This wheel takes power from a small motor's pinion to a toy aircraft's rotor, at 5.5 to 1. Datum: its underside, on the rotor axis.

- Pinion: 10 teeth, module 0.4, 20 degrees, profile shift +0.35, 13.0 mm away, reaching from 0.7 mm below the datum to 3.3 mm above.
- Shaft: 1.96 mm across, with two flats 1.55 mm apart up to 2.75 mm. A 4 mm clip below carries the wheel.
- A bronze bearing, 4 mm across, faces it at 3.1 mm and takes the rotor's lift, 0.75 N. Leave about 0.4 mm of float.
- Housing: a 12.1 mm radius around the axis, a deck at 3.3 mm. Up to 0.3 mm above the datum, a screw boss comes to 11.85 mm from the axis.
- Torque 7.5 mN m, 9.7 at peak; up to 6,500 rpm, dry.
- The owner slides it off by hand.
- 800,000 a year.

Dry running against a bronze face points to acetal, which slides well and keeps its size in damp air. Injection moulding gives the teeth at no extra work.

The ratio asks for 55 teeth, and the pinion's shift is answered with −0.35, which keeps the centres at 13.0 mm. The wheel is then 22.5 mm across and clears the housing by 0.8 mm and the screw boss by 0.6 mm. At peak torque the teeth carry 9.7 / 11 = 0.9 N, so a face of 2.5 mm is ample.

A thick disc would shrink unevenly. I thin the web to 1 mm, leave a rim about 1.2 mm thick under the teeth, and open five 4 mm holes. The five spokes between them each take a gate, so the rim fills evenly and stays round.

The hub is 2.7 mm high, which leaves 0.4 mm of float under the bearing. Its bore has flats with 0.04 mm of play: enough to slide off by hand, and still a positive drive.

The model, in FreeCAD:

```python
"""Spur gear. It slides on the shaft's flats, over a clip, so that the owner can change it by hand."""

import math
import FreeCAD as App
import Part
from FreeCAD import Vector

MODULE = 0.4
GEAR_TEETH = 55
SHIFT = 0.35
GEAR_TIP = 1
DEDENDUM = 1.35
GEAR_PLAY = 0.08
GEAR_FACE = 2.5
GEAR_HUB = 2.7
GEAR_SPOKES = 5
SHAFT_D = 1.96
SHAFT_FLATS = 1.55
GEAR_FIT = 0.04


def post(d, low, high, draft):
    """A round boss, pin or hole, d across at its top, that widens downward by its draft."""
    bottom = d / 2 + (high - low) * math.tan(math.radians(draft))
    return Part.makeCone(bottom, d / 2, high - low, Vector(0, 0, low))


def spline(points):
    curve = Part.BSplineCurve()
    curve.interpolate(points)
    return curve.toShape()


def gear_outline(teeth, shift, addendum, play):
    """Involute teeth, 20 degrees; a tooth lies on +x."""
    pitch, pressure = MODULE * teeth / 2, math.radians(20)
    base, tip, root = pitch * math.cos(pressure), pitch + MODULE * (addendum + shift), pitch - MODULE * (DEDENDUM - shift)
    half = (MODULE * (math.pi / 2 + 2 * shift * math.tan(pressure)) - play) / (2 * pitch) + math.tan(pressure) - pressure

    def flank(r, k, side):
        roll = math.acos(min(base / r, 1))
        turn = 2 * math.pi * k / teeth + side * (half - math.tan(roll) + roll)
        return Vector(r * math.cos(turn), r * math.sin(turn), 0)

    radii = [root + (tip - root) * k / 5 for k in range(6)]
    edges = []
    for k in range(teeth):
        rise = [flank(r, k, -1) for r in radii]
        fall = [flank(r, k, 1) for r in radii[::-1]]
        edges += [
            spline(rise),
            Part.LineSegment(rise[-1], fall[0]).toShape(),
            spline(fall),
            Part.LineSegment(fall[-1], flank(root, k + 1, -1)).toShape(),
        ]
    return Part.Face(Part.Wire(edges))


gear = gear_outline(GEAR_TEETH, -SHIFT, GEAR_TIP, GEAR_PLAY).extrude(Vector(0, 0, GEAR_FACE))
gear = gear.cut(post(MODULE * GEAR_TEETH - 3.7, 1, GEAR_FACE, -2))
gear = gear.fuse(post(4.6, 1, GEAR_HUB, 1))

width = SHAFT_FLATS + GEAR_FIT
bore = Part.makeCylinder((SHAFT_D + GEAR_FIT) / 2, GEAR_HUB)
bore = bore.common(Part.makeBox(width, 2 * SHAFT_D, GEAR_HUB, Vector(-width / 2, -SHAFT_D, 0)))
gear = gear.cut(bore)
for k in range(GEAR_SPOKES):
    turn = 2 * math.pi * k / GEAR_SPOKES
    gear = gear.cut(Part.makeCylinder(2, GEAR_HUB, Vector(6 * math.cos(turn), 6 * math.sin(turn), 0)))

# The bore's edges on top of the hub; the hub's own rim is longer
rim = [e for e in gear.Edges if e.BoundBox.ZMin > GEAR_HUB - 0.01 and e.Length < math.pi * SHAFT_D]
gear = gear.makeChamfer(0.2, rim)

result = gear
Part.show(result)
```
